A soft block, 81 mm high with a 12 mm hole through it, holds a robot's bumper to a steel bracket. An M8 bolt runs down the hole into the bracket, with a 24 mm washer under its head. Tightened on the soft block alone, the bolt would work loose. A spacer is wanted that lets it be tightened properly.

- It stands on the bracket, inside the 12 mm hole.
- The bolt is tightened to 12 N m.
- The block should still be held firmly, without rattle.
- Knocks push the block sideways with up to 160 N, 44 mm above the bracket.
- Dry indoor air, with wet floor cleaning at times.
- 240 a year.

The spacer carries the bolt's pull in compression, so it must be stiff and square-ended. Steel tube, sawn to length and zinc plated against damp, is enough.

The outside is 12 mm, to fill the block's hole. A 9 mm bore passes the M8 bolt freely and leaves a 1.5 mm wall, with a section of 49 mm2.

At 12 N m the bolt pulls about 12 / (0.2 x 0.008) = 7.5 kN, which is 150 MPa in the wall. A side knock makes 160 N x 44 mm = 7 N m. If the sleeve took all of it, that would add 61 MPa. The sum of about 210 MPa stays under the 235 MPa yield, but not by much, so the tightening torque matters.

Length does the rest. At 80.5 mm the sleeve is 0.5 mm shorter than the block. The washer nips the soft material by that amount before it lands on steel.

The part in build123d (millimetres):

```python
"""Mount sleeve."""

import functools
from build123d import *

MOUNT = (28, 50, 81)
MOUNT_SLEEVE = (9, 12, MOUNT[2] - 0.5)  # the holding-down bolt tightens on this sleeve, and nips the urethane
STANDING = (Align.CENTER, Align.CENTER, Align.MIN)


def disc(d, z0, z1, at=(0, 0), mode=Mode.ADD):
    with Locations((*at, min(z0, z1))):
        Cylinder(d / 2, abs(z1 - z0), align=STANDING, mode=mode)


@functools.cache
def ring(bore, outside, high):
    with BuildPart() as part:
        disc(outside, 0, high)
        disc(bore, 0, high, mode=Mode.SUBTRACT)
    return part.part


result = ring(*MOUNT_SLEEVE)
```
